When a server fan is swapped, a technician pulls it from its bay by this part with up to 50 N along -X. It covers the -X side of a 60 mm square, 38 mm deep frame, whose outlet flange stands up to y = 31.8; datum is the fan's axis and inlet face, z = 0. Pegs of 4.6 x 2.6 mm, 0.7 mm high, ramped toward -X and with a 1 mm gap across the middle, stand at x = -27: on the outlet side at z = 36.4, y = 26.9 and -26.1, and on the inlet face at y = 26.9. At (-25, -25) a 2.8 mm wide hook passes the inlet face, where a guard leaves only 1.7 mm. The air openings' rims are 33.8 mm in radius at the outlet and 31.5 mm at the inlet. A thumb must reach a latch tab at y = 18 to 20, z = 12 to 28, and neighbouring fans cover the sides. Plastic is to be V-0; 200,000 a year.

The cap has to flex over the pegs and then hold, so I mould it in PC-ABS V0 as an open U, drawn along its ears. The ears are 1.5 mm thick and with their draft take up 1.6 mm, which fits the gap under the guard; they are cut back round both air openings. Three of them have 5 x 3 mm slots that snap over the pegs with 0.2 mm of play all round. The fourth has a slot for the hook, long enough for the hook to bend. Shared by the three pegs alone, 50 N is 17 N each, or about 2 MPa in shear at the peg's root.

With the sides covered, the grip must lie inside the outline. A lower well, 16 mm deep and 23 mm long, takes a finger behind a lip 0.5 mm high; an upper well, 27 mm long and open from y = 13, lets the thumb reach the latch. Their inner corners are rounded to 3 mm, and the wall between them is 2 mm thick.

The part in CadQuery (millimetres):

```python
"""End cap."""

import math

import cadquery as cq

DRAFT = 0.6
SIDE = 60
DEPTH = 38
HALF = SIDE / 2
INLET_R = 31.5
RIM_R = 33.8
VANE_Z = 28
EAR, EAR_X = 1.6, -20.5
EAR_Z = DEPTH - EAR
PEG_X = -27
PEG_Y = (26.9, -26.1)
SLOT_L = 5
SLOT_W = 3
HOLE_PITCH = 50
HOOK_W = 2.8
LIP_H = 0.6
LIP_W = 1.2
CAP_X, CAP_TOP, PLAY = -32.2, 31.3, 0.2
WELL_Y, WELL_NEAR, WELL_FAR, WELL_CORNER = (-14, 13), (8, 4), 31, 3  # lower and upper
GRIP_Z = (WELL_NEAR[0] + WELL_CORNER, VANE_Z - 1)


def block(x, y, z):
    return (
        cq.Workplane("XY")
        .box(x[1] - x[0], y[1] - y[0], z[1] - z[0], centered=False)
        .translate((x[0], y[0], z[0]))
    )


def ear_holes():
    front = (
        cq.Workplane("XY", origin=(0, 0, EAR_Z))
        .pushPoints([(PEG_X, y) for y in PEG_Y])
        .slot2D(SLOT_L, SLOT_W, 90)
        .extrude(EAR)
    )
    # One inlet ear snaps over a peg; the hook pins the other, with room to bend inward
    peg = (
        cq.Workplane("XY", origin=(0, 0, -EAR))
        .pushPoints([(PEG_X, PEG_Y[0])])
        .slot2D(SLOT_L, SLOT_W, 90)
        .extrude(EAR)
    )
    hook = (
        cq.Workplane("XY", origin=(0, 0, -EAR))
        .transformed(rotate=(0, 0, 225))
        .center(HOLE_PITCH / 2 ** 0.5 + 1.45, 0)
        .rect(2.7, HOOK_W + PLAY)
        .extrude(EAR)
    )
    return front.union(peg).union(hook)


def cap_room():
    """The frame's room between the cap's ears, which clear the mouth's rim and the inlet."""
    inside = -HALF - PLAY
    room = (
        cq.Workplane("YZ", origin=(inside, 0, 0))
        .center(0, EAR_Z / 2)
        .rect(SIDE + 10, EAR_Z)
        .extrude(12, taper=-DRAFT)
    )
    for radius, z in ((RIM_R + PLAY, EAR_Z - 1), (INLET_R, -EAR)):
        y = math.sqrt(radius ** 2 - inside ** 2)
        room = room.union(
            cq.Workplane("XY", origin=(0, 0, z))
            .moveTo(inside, -y)
            .threePointArc((radius, 0), (inside, y))
            .close()
            .extrude(EAR + 1)
        )
    return room


def grip_rebate():
    """Leaves a lip for the finger on the lower well's edge."""
    return block((CAP_X + LIP_W, EAR_X), (WELL_Y[0] - 1, WELL_Y[0] + LIP_H), GRIP_Z)


(lower, upper), near, far = WELL_Y, WELL_NEAR, WELL_FAR

# Side wall with two wells: the upper for the thumb on the latch, the lower for a finger
wall = (
    cq.Sketch()
    .polygon([
        (-HALF, -EAR), (CAP_TOP, -EAR), (CAP_TOP, near[1]), (upper, near[1]), (upper, far), (CAP_TOP, far), (CAP_TOP, DEPTH), (-HALF, DEPTH),
        (-HALF, far), (lower, far), (lower, near[0]), (-HALF, near[0]), (-HALF, -EAR),
    ])
    .vertices(cq.selectors.BoxSelector((lower - 1, -DEPTH, -1), (upper + 1, 2 * DEPTH, 1)))
    .fillet(WELL_CORNER)
    .reset()
)
cap = (
    cq.Workplane("YZ", origin=(EAR_X, 0, 0))
    .placeSketch(wall)
    .extrude(CAP_X - EAR_X, taper=DRAFT)
    .faces("<X")
    .edges()
    .fillet(0.4)
    .cut(cap_room())
    .cut(ear_holes())
)
# Flat that the finger or a gripper bears on
cap = cap.union(block((-HALF - PLAY, 2 - HALF), (lower + LIP_H, lower + LIP_H + 1.2), GRIP_Z))
cap = cap.cut(grip_rebate())

result = cap
```
